This head caps a hydraulic valve's main stage and houses its pressure-setting stage, at 350 bar. Datum: joint face z = 0, main cavity centre x = y = 0; pilot axis along y at z = 17.5.

Below: four 3/8 in screws on 31.75 (x) by 60.3 (y), grip 27.5; 4 mm dowel at (11, -19), 8 proud; 3.2 signal hole at (0, -29.5), ring 6 x 2; drain holes at y = 21.5 and 29.5 inside one 15 x 2 ring. A 16 mm poppet and its 11.4 mm spring bear on the joint face. Round the main cavity a 23.5 x 2 ring, in a 27.5 mm recess in the body, seals against the same face. M5 orifice, 8.2 long, at (0, -7).

On the axis from y = -49: M14x1 plug, 18 long, its ring recess 14.5 x 5; guide 12 x 25.5; seat 11 x 5. Then follower 12.8; plunger 13.94, stopped at y = 31.8; M16x1 gland, 10 long, from y = 54, ring recess 16.5 x 2.

Flanks: plates on 2 mm rivets, pitches 26 and 24, heights 21 and 17.5. 3,000 yearly.

Two stacks of pieces meet on one axis under 350 bar, so I want a solid lump of iron with bores stepping down from both ends. GJL-300 is sand cast without cores, with 2° draft, 2 mm of stock on the joint face and 3 mm on the ends, then milled and bored.

From the front the bore steps from the M14 thread to 12 and 11 mm, and from the rear from M16 to 14 and 13. Between them stays a web with a 7 mm hole, which carries the seat. The step from 14 to 13 stops the plunger.

The iron is thinnest between the M14 thread and the front screw holes, 3.9 mm: about 35 x 7/3.9 = 63 MPa. The corners at the cross drillings see more and need pressure cycling.

Round bosses carry the screws on 16 mm spot faces at z = 27.5. A channel 3 wide and 0.8 deep leads oil from the centre to the orifice, since the spring's coil and the lifted poppet's rim would otherwise cover the way.

The model, in build123d:

```python
"""Pilot head."""

from math import radians, tan
from build123d import *

SIGNAL_RECESS = (9.8, 1.5)
DRAIN_RECESS = (18.8, 1.5)
END_RECESS = (14.5, 5)
GLAND_RECESS = (16.5, 2)
STOCK, END_STOCK = 2, 3  # on cast faces, and on the head's drafted ends
POINT, JIG_POINT = 140, 118  # carbide and HSS drills
FINE_PITCH, TAP_ROOM = 1, 1.6  # threads of plugs and gland; pitches past a screw's or tap's tip
FACE_BREAK = 0.4
LEAD_IN = (0.4, 0.7)
TRANSFER_Y = 29.5
TRANSFER_D = 3.2
INSERT_M = 5
INSERT_PITCH = 0.8
INSERT_HOLE_DEPTH = 8.5
ORIFICE_Y = -7
CHANNEL_W, CHANNEL_DEPTH = 3, 0.8  # leads pilot oil over the main spring's end coil and the lifted poppet's rim
DRAIN_Y = 21.5
HEAD_FRONT, HEAD_REAR, HEAD_H, AXIS_H = -49, 54, 38, 17.5
FRONT_W, MIDDLE_W, NOSE_W = 38, 35, 30.5
HEAD_DRAFT, HEAD_EDGE_R, BLEND_R, RIDGE_R = 2, 1.5, 3.2, 10
RIDGE = [(-39, 34.7), (-29, HEAD_H), (31, HEAD_H), (41, 31.5)]  # y, z along the top
BOSS_R, BOSS_H, BOSS_EDGE_R = 10.8, 29, 1.2
SCALLOP_X, SCALLOPS_Y, SCALLOP_R = 17.5, (-29.3, 32), 11
DOWEL_AT = (11, -19)  # the head goes on one way only
DOWEL_ROOM = (4.5, 9)
SCREW_GRID = (31.75, 60.3)
SCREW_HOLE_D, SCREW_SPOT_D, SCREW_SEAT_H = 10, 16, 27.5
END_M = 14
END_L = 18
END_HOLE_DEPTH = 21.2
GUIDE_D = 12
GUIDE_L = 25.5
SEAT_OD, SEAT_L, WEB_D, WEB_T = 11, 5, 7, 7
CHAMBER_D, PLUNGER_BORE = 13, 14  # the step between them stops the plunger at 350 bar
PLUNGER_L = 7.5
GLAND_M, GLAND_L, GLAND_HOLE_DEPTH = 16, 10, 13.2
ADJUST_PITCH = 1.25
TURNS = 3.75
NAME_PLATE, DATA_PLATE = (32, 28, 21), (30, 24, 17.5)
RIVET_D = 2
RIVET_INSET = 3
RIVET_HOLE_DEPTH = 4.5
GUIDE_Y = HEAD_FRONT + END_L
SEAT_Y = GUIDE_Y + GUIDE_L
WEB_Y = SEAT_Y + SEAT_L
STOP_DEPTH = round(GLAND_L + PLUNGER_L + TURNS * ADJUST_PITCH, 2)
GUIDE_HOLE_DEPTH = END_L + GUIDE_L
DRAIN_RECESS_Y = (DRAIN_Y + TRANSFER_Y) / 2
CHAMBER_DEPTH = HEAD_REAR - WEB_Y - WEB_T
CHAMBER_MOUTH_Y = HEAD_REAR - GLAND_HOLE_DEPTH
UP = (Align.CENTER, Align.CENTER, Align.MIN)
ABOVE = (0, 0, 1)
FRONT = (0, -1, 0)
REAR = (0, 1, 0)


def grid(pitches):
    return [(sx * pitches[0] / 2, sy * pitches[1] / 2) for sx, sy in ((-1, -1), (1, -1), (1, 1), (-1, 1))]


def point_length(d, point=POINT):
    return d / 2 / tan(radians(point / 2))


def flank(side, plate):
    """The place of a plate on the head's drafted flank: side 1 is the right."""
    foot = Plane((side * MIDDLE_W / 2, 0, -STOCK), x_dir=(0, side, 0), z_dir=(side, 0, tan(radians(HEAD_DRAFT))))
    return foot.location * Pos(0, plate[2] + STOCK)


def rivet_spots(plate):
    return [(way * (plate[0] / 2 - RIVET_INSET), 0) for way in (-1, 1)]


def rivet_places():
    return [flank(side, plate) * Pos(*spot) for side, plate in ((1, NAME_PLATE), (-1, DATA_PLATE)) for spot in rivet_spots(plate)]


def spin(outline, on=Plane.XY, mode=Mode.ADD, arc=360):
    """Revolves an outline of (diameter, z) about the normal of a plane."""
    with BuildSketch(Plane(on.origin, x_dir=on.x_dir, z_dir=-on.y_dir)) as section:
        Polygon(*[(d / 2, z) for d, z in outline], align=None)
    revolve(section.sketch, Axis(on.origin, on.z_dir), arc, mode=mode)


def bored(at, along, d, depth):
    spin([(0, 0), (d, 0), (d, depth), (0, depth)], Plane(at, z_dir=along), Mode.SUBTRACT)


def drilled(at, along, d, depth, point=POINT):
    spin([(0, 0), (d, 0), (d, depth), (0, depth + point_length(d, point))], Plane(at, z_dir=along), Mode.SUBTRACT)


def tapped(at, along, d, depth, pitch=FINE_PITCH, point=POINT):
    """A thread in a hole that is drilled to this depth."""
    drilled(at, along, d - pitch, depth, point)
    bored(at, along, d, depth - TAP_ROOM * pitch)


def lead_in(at, along, d, size=LEAD_IN):
    spin([(0, 0), (d + 2 * size[0], 0), (d, size[1]), (0, size[1])], Plane(at, z_dir=along), Mode.SUBTRACT)


def head_casting():
    """The pilot head as cast, with stock underneath and on both ends."""
    front, rear, boss_y = HEAD_FRONT - END_STOCK, HEAD_REAR + END_STOCK, SCREW_GRID[1] / 2
    with BuildSketch() as spine:
        for width, y0, y1 in ((FRONT_W, front, -boss_y), (MIDDLE_W, -boss_y, boss_y), (NOSE_W, boss_y, rear)):
            with Locations((0, (y0 + y1) / 2)):
                Rectangle(width, y1 - y0)
    with BuildPart() as bosses:
        with BuildSketch(Plane.XY.offset(-STOCK)) as plan:
            add(spine.sketch)
            with Locations(grid(SCREW_GRID)):
                Circle(BOSS_R)
            fillet(plan.vertices().filter_by(lambda v: front < v.Y < rear), BLEND_R)
        extrude(amount=STOCK + BOSS_H, taper=HEAD_DRAFT)
        fillet(bosses.edges().group_by(Axis.Z)[-1], BOSS_EDGE_R)
    with BuildPart() as casting:
        with BuildSketch(Plane.XY.offset(-STOCK)) as plan:
            add(spine.sketch)
            with Locations([(x, y) for x in (-SCALLOP_X, SCALLOP_X) for y in SCALLOPS_Y]):
                Circle(SCALLOP_R, mode=Mode.SUBTRACT)
            fillet(plan.vertices().filter_by(lambda v: front < v.Y < rear), BLEND_R)
        extrude(amount=2 * STOCK + HEAD_H, taper=HEAD_DRAFT)
        with BuildSketch(Plane.YZ) as above:
            Polygon((front, RIDGE[0][1]), *RIDGE, (rear, RIDGE[-1][1]), (rear, 2 * HEAD_H), (front, 2 * HEAD_H), align=None)
            fillet(above.vertices().filter_by(lambda v: front < v.X < rear), RIDGE_R)
        extrude(amount=FRONT_W, both=True, mode=Mode.SUBTRACT)
        fillet(casting.edges(Select.NEW), HEAD_EDGE_R)
        add(bosses.part)
    return casting.part


front, rear = (0, HEAD_FRONT, AXIS_H), (0, HEAD_REAR, AXIS_H)
casting = head_casting()
with BuildPart() as head:
    add(casting)
    with Locations((0, (HEAD_FRONT + HEAD_REAR) / 2)):
        Box(2 * FRONT_W, HEAD_REAR - HEAD_FRONT, 2 * HEAD_H, align=UP, mode=Mode.INTERSECT)
    ends = head.edges().group_by(Axis.Y)
    chamfer(head.edges().group_by(Axis.Z)[0] + ends[0] + ends[-1], FACE_BREAK)
    for x, y in grid(SCREW_GRID):
        bored((x, y, 0), ABOVE, SCREW_HOLE_D, BOSS_H)
        bored((x, y, SCREW_SEAT_H), ABOVE, SCREW_SPOT_D, HEAD_H)
    bored(front, REAR, *END_RECESS)
    lead_in(front, REAR, END_RECESS[0])
    tapped(front, REAR, END_M, END_HOLE_DEPTH)
    lead_in((0, HEAD_FRONT + END_HOLE_DEPTH, AXIS_H), REAR, GUIDE_D)
    drilled(front, REAR, GUIDE_D, GUIDE_HOLE_DEPTH)
    bored(front, REAR, SEAT_OD, WEB_Y - HEAD_FRONT)
    bored(front, REAR, WEB_D, HEAD_REAR - HEAD_FRONT)
    bored(rear, FRONT, *GLAND_RECESS)
    lead_in(rear, FRONT, GLAND_RECESS[0])
    tapped(rear, FRONT, GLAND_M, GLAND_HOLE_DEPTH)
    lead_in((0, CHAMBER_MOUTH_Y, AXIS_H), FRONT, PLUNGER_BORE)
    bored(rear, FRONT, PLUNGER_BORE, STOP_DEPTH)
    drilled(rear, FRONT, CHAMBER_D, CHAMBER_DEPTH)
    bored((0, -TRANSFER_Y, 0), ABOVE, *SIGNAL_RECESS)
    bored((0, DRAIN_RECESS_Y, 0), ABOVE, *DRAIN_RECESS)
    drilled((*DOWEL_AT, 0), ABOVE, *DOWEL_ROOM)
    with BuildSketch() as channel, Locations((0, ORIFICE_Y / 2)):
        SlotCenterToCenter(-ORIFICE_Y, CHANNEL_W, rotation=90)
    extrude(channel.sketch, CHANNEL_DEPTH, mode=Mode.SUBTRACT)
    tapped((0, ORIFICE_Y, 0), ABOVE, INSERT_M, INSERT_HOLE_DEPTH, INSERT_PITCH)
    for y in (-TRANSFER_Y, ORIFICE_Y, DRAIN_Y):
        bored((0, y, 0), ABOVE, TRANSFER_D, AXIS_H)
    for place in rivet_places():
        drilled(place.position, -place.z_axis.direction, RIVET_D, RIVET_HOLE_DEPTH, JIG_POINT)

result = head.part
```
